- Covers the front of a robot's upper arm where it hangs on the shoulder, and moves with the arm. Datum: where roll axis (y, rearward) and arm axis (z, up) cross.
- Between the fork's prongs sits the shoulder's drum: 51 mm radius, y ±35. Its neck toward the torso widens beyond 53 mm from the roll axis, and the arm rolls past it.
- Inside: a metal cheek from y −54 to −38, bolted on by six screws with 7 mm heads on a 50 mm circle round the roll axis.
- A round lid, 70 × 2.4 mm, will close the access to these screws.
- Below: an arm tube of 86 mm diameter starts at z −84.3, with a 72 mm spigot above it.
- The rear cover meets this one at y = 0; its screws arrive at x ±26, z −58.6.
- 100 a year.

The prong has to roll past the drum's neck, so its end is rounded to 52 mm about the roll axis, just inside the 53 mm where the neck widens. It starts at y −36, 1 mm from the drum, and its front lies at y −65, clear of the cheek. Below the drum the opening ends at z −53, which leaves 2 mm.

In the front face a ledge takes the lid. The opening behind it is 63 mm wide, so until the lid is bonded in, a key can still reach all six screws, whose heads span 57 mm.

The lower end closes over the tube's spigot with a 0.3 mm joint. Two bosses with 2.3 mm pilot holes take the rear cover's thread-forming screws, so none shows in front. The hollow form, with a 2.5 mm wall, is printed in PA12 and painted.

CAD program (CadQuery, mm):

```python
"""Shoulder fork front."""

import math
import cadquery as cq

WALL = 2.5
SEAM = 0.3
SHOULDER_CAP = (52, 65)
SHOULDER_DRUM = (51, 35)
FORK_END = -84
SHOULDER_LID = 70
LID_T = 2.4
SHOULDER_FORK = [(-20, 50, 65, 5.5), (-38, 45.5, 64, 4.5), (-54, 43.5, 60, 3.4), (-68, 43, 52.5, 2.5), (FORK_END, 43, 44, 2)]
FORK_PAIRS = [(-26, -58.6), (26, -58.6)]
FAR = 700


def polar(radius, angle):
    return radius * math.cos(math.radians(angle)), radius * math.sin(math.radians(angle))


def oval(z, a, b, fullness):
    """A section between an ellipse and a rectangle, in two halves."""
    def point(step):
        t = (step + 1.5) * math.pi / 14
        r = (abs(math.cos(t)) ** fullness + abs(math.sin(t)) ** fullness) ** (-1 / fullness)
        return cq.Vector(a * r * math.cos(t), b * r * math.sin(t), z)

    return cq.Wire.assembleEdges([
        cq.Edge.makeSpline(
            [point(k) for k in range(first, first + 15)],
            tangents=[point(k + 0.5) - point(k - 0.5) for k in (first, first + 14)],
            parameters=list(range(15)),
            scale=False,
        )
        for first in (0, 14)
    ])


def evened(rows, step=9):
    """Rows at even steps, on curves that pass through the given ones and never overshoot them."""
    steps = [math.hypot(b[0] - a[0], max(abs(b[1] - a[1]), abs(b[2] - a[2]))) for a, b in zip(rows, rows[1:])]
    rates = [[(v - u) / h for u, v in zip(a, b)] for a, b, h in zip(rows, rows[1:], steps)]
    slopes = [rates[0], *([2 * p * q / (p + q) if p * q > 0 else 0 for p, q in zip(a, b)] for a, b in zip(rates, rates[1:])), rates[-1]]
    out, count = [], max(round(sum(steps) / step), 8)
    for i in range(count + 1):
        s, k = i * sum(steps) / count, 0
        while k < len(steps) - 1 and s > steps[k]:
            s, k = s - steps[k], k + 1
        t, h = s / steps[k], steps[k]
        out.append([(1 + 2 * t) * (1 - t) ** 2 * a + t * (1 - t) ** 2 * h * p + t * t * (3 - 2 * t) * b + t * t * (t - 1) * h * q
                    for a, b, p, q in zip(rows[k], rows[k + 1], slopes[k], slopes[k + 1])])
    return out


def barrel(cap, wall=0):
    """Rows that close a limb round a joint's axis, from the tip to the axis; cap is (radius, half length)."""
    radius, half = cap[0] - wall, cap[1] - wall
    rows = []
    for angle, fullness in ((80, 3), (68, 3.3), (54, 4), (38, 5), (20, 5.7), (0, 6)):
        across, high = polar(radius, angle)
        along = half * (1 - (high / radius) ** 6) ** (1 / 6)
        rows.append((high, across, along, fullness))
    return rows


def thinned(rows, wall):
    """The rows of the room inside a wall; it runs past the last row."""
    out = []
    for k, row in enumerate(rows):
        a, b = rows[max(k - 1, 0)], rows[min(k + 1, len(rows) - 1)]
        past = 1 if wall and k == len(rows) - 1 else 0
        out.append((row[0] - past, *(row[i] - wall * math.hypot(1, (b[i] - a[i]) / (b[0] - a[0])) for i in (1, 2)), row[3]))
    return out


def shoulder_fork_skin(wall=0):
    rows = barrel(SHOULDER_CAP, wall) + thinned(SHOULDER_FORK, wall)
    return cq.Workplane(obj=cq.Solid.makeLoft([oval(*row) for row in evened(rows)]))


cap = SHOULDER_CAP[1]
inside = shoulder_fork_skin(1)

# The front half of the shell
front = cq.Workplane().box(2 * FAR, FAR, 2 * FAR).translate((0, -FAR / 2, 0))
cover = shoulder_fork_skin().cut(shoulder_fork_skin(WALL)).intersect(front)

# Posts out into the cover's wall, with pilot holes for thread-forming screws
bosses = cq.Workplane("XZ").pushPoints(FORK_PAIRS).circle(9.6 / 2).extrude(200).intersect(inside)
pilot_holes = cq.Workplane("XZ").pushPoints(FORK_PAIRS).circle(2.3 / 2).extrude(12)
cover = cover.union(bosses).cut(pilot_holes)

# Room for the drum between the fork's arms
drum_room = (
    cq.Workplane()
    .box(2 * FAR, 2 * (SHOULDER_DRUM[1] + 1), FAR, centered=(True, True, False))
    .translate((0, 0, -SHOULDER_CAP[0] - 1))
)
cover = cover.cut(drum_room)

# A ledge for the round lid over the joint's screws
ledge = (
    cq.Workplane("XZ")
    .workplane(offset=cap - LID_T - 2)
    .circle((SHOULDER_LID + 6) / 2)
    .circle((SHOULDER_LID - 8) / 2)
    .extrude(LID_T + 2)
    .intersect(inside)
)
opening = cq.Workplane("XZ").workplane(offset=cap - 8).circle((SHOULDER_LID - 7) / 2).extrude(10)
recess = cq.Workplane("XZ").workplane(offset=cap - LID_T).circle(SHOULDER_LID / 2 + SEAM).extrude(LID_T + 2)
cover = cover.union(ledge).cut(opening.union(recess))

result = cover
```
